- Intermediate gear in a small robot's joint drive, between the second reduction and the output.
- It turns on a fixed, hardened 2 mm pin. Heights are along the pin, in mm. Free length: 8.6 to 14.8, between another gear, which can sink by 0.1, and the housing.
- Driven by a pinion 9.0 away: module 0.3, 12 teeth, profile shift +0.35, height 8.4 to 11.0.
- Drives the output wheel 10.4 away: module 0.4, 40 teeth, shift -0.35, height 11.2 to 14.6.
- Below 11.2 the output shaft is 4.9 across. The housing's side walls are 8.8 from the pin.
- Peak torque at the output wheel is 1.27 N m, in both directions, with shocks when the robot falls. People also turn the joint backward by hand.
- Greased, closed housing.
- 17 drives in each robot, 34,000 gears a year.

The centre distances give the teeth: 48 at module 0.3 for the wheel and 12 at module 0.4 for the pinion. Their shifts, -0.35 and +0.35, complement those of the mates, and the positive one strengthens the small pinion.

The output wheel's 8 mm radius turns 1.27 N m into 159 N. On a 3.4 mm face that is about 159 / (3.4 x 0.4 x 0.33) = 350 MPa at the tooth's root, if that is well rounded. Plastic or brass would not last, so it is 42CrMo4, hardened to 45 HRC. Wheel and pinion are one piece, metal injection moulded; cutting the pinion against the wheel's face would need room for the tool.

The 350 MPa need rounded roots. With sharp corners the pinion's tooth would be only 0.66 mm thick there, and with the load at its tip, 132 N of it across the tooth and 0.87 mm above the root, it would see 6 x 132 x 0.87 / (3.4 x 0.66²) = 465 MPa, before the corner's notch effect. Shocks in both directions could crack it. So the pinion's roots have fillets of 0.1 mm, and the wheel's 0.07 mm. The pinion's weakest section is then 0.72 mm thick and 0.84 mm below the load, and sees 6 x 132 x 0.84 / (3.4 x 0.72²), about 380 MPa. The fillet's own notch effect, about 1.8, makes that 680 MPa; at 45 HRC the steel yields at about 1200 MPa, which leaves room for shocks. Both fillets fit into the clearance at the mates' tips, 0.1 and 0.075 mm.

The wheel is 2 mm wide and ends 0.5 mm below the output wheel. The pinion is 4 mm long, so it covers its mate, except for the top 0.1 mm when both gears on the pin have sunk by their end play. Over the reamed 2.05 mm bore, 1 mm of steel remains under the pinion's teeth. Each tooth is thinned by 0.02 mm for backlash.

CAD program (FreeCAD, mm):

```python
"""Third gear."""

import math
import FreeCAD as App
import Part
from FreeCAD import Vector

FACE = 17.5
STAGES = [(0.3, 10, 50, 3.9, 1.3), (0.3, 12, 48, 7.0, 1.4), (0.3, 12, 48, 8.7, 2.0), (0.4, 12, 40, 11.2, 3.4)]
PINION_TOPS = (5.3, 8.6, 11.0, 14.7)
SHIFT = 0.35
BACKLASH = 0.04
ROOT_FILLETS = {0.3: 0.07, 0.4: 0.1}  # for each module; they stay within the clearance at the mate's tips
MIDDLE_X = STAGES[3][0] * (STAGES[3][1] + STAGES[3][2]) / 2
MOTOR_X = MIDDLE_X + STAGES[0][0] * (STAGES[0][1] + STAGES[0][2]) / 2
PINS = {"Middle pin": (MIDDLE_X, 2, 1.3, 15.8), "Bridge pin": (MOTOR_X, 1.5, 5.8, 9.8)}  # place, diameter, foot, length
GEAR_PLAY = 0.05


def teeth(module, count, shift, z0, z1):
    """A spur gear with 20 degree involute teeth and rounded roots; the first stands on +x."""
    pressure, pitch = math.radians(20), module * count / 2
    base, root, tip = pitch * math.cos(pressure), pitch + module * (shift - 1.25), pitch + module * (shift + 1)
    rounding = ROOT_FILLETS[module]
    low = max(base, root + rounding)

    def flank(k, way, r, aside=0.0):
        roll = math.acos(min(base / r, 1))
        half = (math.pi / 2 + 2 * shift * math.tan(pressure) - BACKLASH / module / 2) / count + math.tan(pressure) - pressure - math.tan(roll) + roll
        angle = 2 * math.pi * k / count + way * (half + aside / r)
        return Vector(r * math.cos(angle), r * math.sin(angle), z0)

    def root_fillet(k, way):
        """Three points of the arc from the flank down to the root."""
        middle = 1 - math.sqrt(0.5)
        return [flank(k, way, root + rounding * up, rounding * aside) for up, aside in ((1, 0), (middle, middle), (0, 1))]

    edges = []
    for k in range(count):
        edges.append(Part.Arc(*(flank(k, -1, r) for r in (low, (low + tip) / 2, tip))).toShape())
        edges.append(Part.makeLine(flank(k, -1, tip), flank(k, 1, tip)))
        edges.append(Part.Arc(*(flank(k, 1, r) for r in (tip, (low + tip) / 2, low))).toShape())
        down, up = root_fillet(k, 1), root_fillet(k + 1, -1)[::-1]
        gap = [Part.Arc(*down).toShape(), Part.makeLine(down[2], up[0]), Part.Arc(*up).toShape()]
        if root + rounding < low:
            gap = [Part.makeLine(flank(k, 1, low), down[0]), *gap, Part.makeLine(up[2], flank(k + 1, -1, low))]
        edges += gap
    return Part.Face(Part.Wire(edges)).extrude(Vector(0, 0, z1 - z0))


def cluster(stage, pin, stock=0.0):
    """The wheel of one stage with the pinion of the next, with stock for reaming its bore."""
    (module, _, count, z, width), (next_module, next_count) = STAGES[stage], STAGES[stage + 1][:2]
    wheel = teeth(module, count, -SHIFT, z, z + width)
    pinion = teeth(next_module, next_count, SHIFT, z + width, PINION_TOPS[stage + 1])
    bore = Part.makeCylinder((PINS[pin][1] + GEAR_PLAY - 2 * stock) / 2, FACE)
    return wheel.fuse(pinion).cut(bore)


result = cluster(2, "Middle pin")
Part.show(result)
```
